We need the upright ribs inside the ballasted pedestal of a mobile jib crane. Six stand like spokes round the column's axis, one behind the middle of each face of a six-sided shell, and carry the column's load down to the base plate.

From the axis and the base plate's top face:
- The top plate's underside is at 1,000 mm. Cables pass through its central 100 mm hole.
- The shell's inside lies 453 mm out at the bottom and 384 mm out at the top.
- Ballast slabs 200 mm high fill the bays between ribs.
- The column is a 299 mm tube on the top plate, with a gusset over each rib.
- Each rib is welded to the base plate and to the top plate.

The column brings 7.8 kN m of overturning and 7 kN of weight. Allow 12 kN down on one rib. Wiring is done by hand above the ballast. Indoors; 600 a year.

The rib is a flat strut between two plates, so I cut it by laser from 8 mm S235 and paint it. It is 1,000 mm high. Its inner edge stands 60 mm from the axis, which keeps a 120 mm core free under the cable hole. The outer edge follows the shell's slope, from 450 mm out at the bottom to 381 mm at the top, and leaves 3 mm so that the shell closes without touching it.

A window from 200 to 890 mm up gives room for hands and cables above the ballast. It leaves two legs, each 55 mm wide. If one leg took all 12 kN, the stress would be 12,000 / (55 x 8) = 27 MPa. With both ends held, that leg would buckle at about 40 kN. Below the window the plate stays whole, and a 110 mm band joins the legs at the top. The window's corners have 40 mm radii. The laser leaves sharp edges, which would cut hands and cable sheaths, so the window and the inner edge have a 0.4 mm chamfer on both faces. It is dressed with a flap disc before painting.

The model, in CadQuery:

```python
"""Pedestal rib, lying flat: x runs out from the column's axis, y up from the base plate's top face, and z through the thickness."""

import math
import cadquery as cq


def cos(degrees):
    return math.cos(math.radians(degrees))


def tan(degrees):
    return math.tan(math.radians(degrees))


PED_R = 530
PED_TOP_R = 450
PED_H = 1000
PED_T = 6
PED_TILT = math.degrees(math.atan((PED_R - PED_TOP_R) * cos(30) / PED_H))
PED_RIB_T, PED_RIB_START, PED_RIB_RIM = 8, 60, 55
BALLAST_T = 200
EDGE_BREAK = 0.4  # where hands and cables pass

low = PED_R * cos(30) - PED_T - 3
high = low - PED_H * tan(PED_TILT)
sill, lintel, inner = BALLAST_T, PED_H - 2 * PED_RIB_RIM, PED_RIB_START + PED_RIB_RIM

window = (
    cq.Workplane("XY")
    .polyline([
        (inner, sill),
        (low - PED_RIB_RIM - sill * tan(PED_TILT), sill),
        (low - PED_RIB_RIM - lintel * tan(PED_TILT), lintel),
        (inner, lintel),
    ])
    .close()
    .extrude(PED_RIB_T)
    .edges("|Z")
    .fillet(40)
)

rib = (
    cq.Workplane("XY")
    .polyline([(PED_RIB_START, 0), (low, 0), (high, PED_H), (PED_RIB_START, PED_H)])
    .close()
    .extrude(PED_RIB_T)
    .cut(window)
)

# On both faces: the window and the inner edge
rib = rib.faces("|Z").edges("not (>X or >Y or <Y)").chamfer(EDGE_BREAK)

result = rib
```
